A docking card is already fixed in position by one guide pin. This part, on the second pin 513 mm away, must stop the card turning yet let it grow.

Take the hole's axis as datum, with x along the line to the first pin and z = 0 on the ear's tester face.
- Guide pin: 15 mm across, hard, entering from the tester side up to 1.5 mm aside and 1° askew.
- Freedom along x: at least ±1 mm. Across it: 0.15 mm in total.
- Ear: 13 mm thick, 24 mm hole, opened to 28.4 mm for the last 3 mm. Stay flush there; 6 mm is free behind z = 0.
- A 4 mm key pin stands in the ear at x 0, y 15, and cuts into the wider opening.

The part is set by hand, since its angle matters. Yearly need: 100. Range 15 to 85 °C.

Turned, hardened and ground 440C resists the rubbing pin. Slot and key notch are cut by wire after hardening, so that heat treatment can't distort them.

- **Slot:** 15.08 wide and 20 long. It leaves the pin 0.08 across, or 0.10 with the seat's own play, and gives ±2.5 along x.
- **Lead-in:** a taper from 19 leads to a land 2 long, so a crooked pin doesn't bind. A recess 21 across and 2 deep ends the land, with a 1 mm fillet in its corner.
- **Seat:** 23.98 in the 24 hole. A press fit couldn't be turned to the key pin by hand.
- **Key notch:** 4.2 across, on the flange's edge at y 15. Its 0.1 of play each side lets the slot turn by 0.5° at most.
- **Holding:** the 28 flange stops it one way, and a circlip in the 22.9 groove stops it the other.

The thinnest wall, at the slot's ends behind that groove, is 1.45.

The model, in FreeCAD:

```python
"""Slotted bush. The slot lets the frame grow; the notch takes the key pin."""

import math

import FreeCAD as App
import Part
from FreeCAD import Vector

SLIP = 0.02
FLANGE_T = 13
BUSH_FLANGE_D, GUIDE_PIN_D, BUSH_SLOT, BUSH_MOUTH, BUSH_CHAMFER = 28, 15, 20, (21, 2), 0.5
BUSH_BORE = GUIDE_PIN_D + 0.08  # runs on the tester's guide pin
BUSH_LEAD_D, BUSH_LAND = 19, 2  # a long taper and a short land: the card may enter 1.5 degrees askew
BUSH_D = 24
BUSH_FLANGE_T = 3
BUSH_END = 3.6
RELIEF_W = 1
MOUTH_R = 1
SLOTTED_BUSH = (BUSH_D - SLIP, FLANGE_T - BUSH_MOUTH[1] - BUSH_LAND)  # pushed in by hand and turned to its key pin
CLIP_D, CLIP_SLOT, CLIP_Z = 22.9, 1.3, -0.7  # groove to DIN 471
KEY_D, KEY_Y = 4, 15
KEY_PLAY = 0.2

seat_d, land_z = SLOTTED_BUSH
seat_r = seat_d / 2
bore_r = BUSH_BORE / 2
lead_r = BUSH_LEAD_D / 2
flange_r = BUSH_FLANGE_D / 2
flange_z = FLANGE_T - BUSH_FLANGE_T
mouth_r = BUSH_MOUTH[0] / 2
mouth_z = FLANGE_T - BUSH_MOUTH[1]

# The taper runs on up to the mouth; the slot clears the land to the full bore
taper_r = bore_r - (lead_r - bore_r) * (mouth_z - land_z) / (land_z + BUSH_END)

# Half section, revolved about Z
seat = Part.makePolygon([
    Vector(mouth_r - MOUTH_R, 0, mouth_z),
    Vector(taper_r, 0, mouth_z),
    Vector(lead_r, 0, -BUSH_END),
    Vector(seat_r - BUSH_CHAMFER, 0, -BUSH_END),
    Vector(seat_r, 0, -BUSH_END + BUSH_CHAMFER),
    Vector(seat_r, 0, CLIP_Z - CLIP_SLOT / 2),
    Vector(CLIP_D / 2, 0, CLIP_Z - CLIP_SLOT / 2),
    Vector(CLIP_D / 2, 0, CLIP_Z + CLIP_SLOT / 2),
    Vector(seat_r, 0, CLIP_Z + CLIP_SLOT / 2),
    Vector(seat_r, 0, flange_z - RELIEF_W),
])
relief = Part.Arc(
    Vector(seat_r, 0, flange_z - RELIEF_W),
    Vector(seat_r - RELIEF_W / 2, 0, flange_z - RELIEF_W / 2),
    Vector(seat_r, 0, flange_z),
).toShape()
flange = Part.makePolygon([
    Vector(seat_r, 0, flange_z),
    Vector(flange_r, 0, flange_z),
    Vector(flange_r, 0, FLANGE_T),
    Vector(mouth_r, 0, FLANGE_T),
    Vector(mouth_r, 0, mouth_z + MOUTH_R),
])
mouth_fillet = Part.Arc(
    Vector(mouth_r, 0, mouth_z + MOUTH_R),
    Vector(mouth_r - MOUTH_R + MOUTH_R * math.sqrt(0.5), 0, mouth_z + MOUTH_R - MOUTH_R * math.sqrt(0.5)),
    Vector(mouth_r - MOUTH_R, 0, mouth_z),
).toShape()
section = Part.Face(Part.Wire(seat.Edges + [relief] + flange.Edges + [mouth_fillet]))
bush = section.revolve(Vector(0, 0, 0), Vector(0, 0, 1), 360)

# Slot along X, as wide as the bore
slot_x = BUSH_SLOT / 2 - bore_r
a = Vector(-slot_x, -bore_r, -FLANGE_T)
b = Vector(slot_x, -bore_r, -FLANGE_T)
c = Vector(slot_x, bore_r, -FLANGE_T)
d = Vector(-slot_x, bore_r, -FLANGE_T)
slot_wire = Part.Wire([
    Part.LineSegment(a, b).toShape(),
    Part.Arc(b, Vector(BUSH_SLOT / 2, 0, -FLANGE_T), c).toShape(),
    Part.LineSegment(c, d).toShape(),
    Part.Arc(d, Vector(-BUSH_SLOT / 2, 0, -FLANGE_T), a).toShape(),
])
slot = Part.Face(slot_wire).extrude(Vector(0, 0, 2 * FLANGE_T))

# Notch for the key pin
notch = Part.makeCylinder((KEY_D + KEY_PLAY) / 2, 2 * FLANGE_T, Vector(0, KEY_Y, -FLANGE_T))

result = bush.cut(slot).cut(notch)
Part.show(result)
```
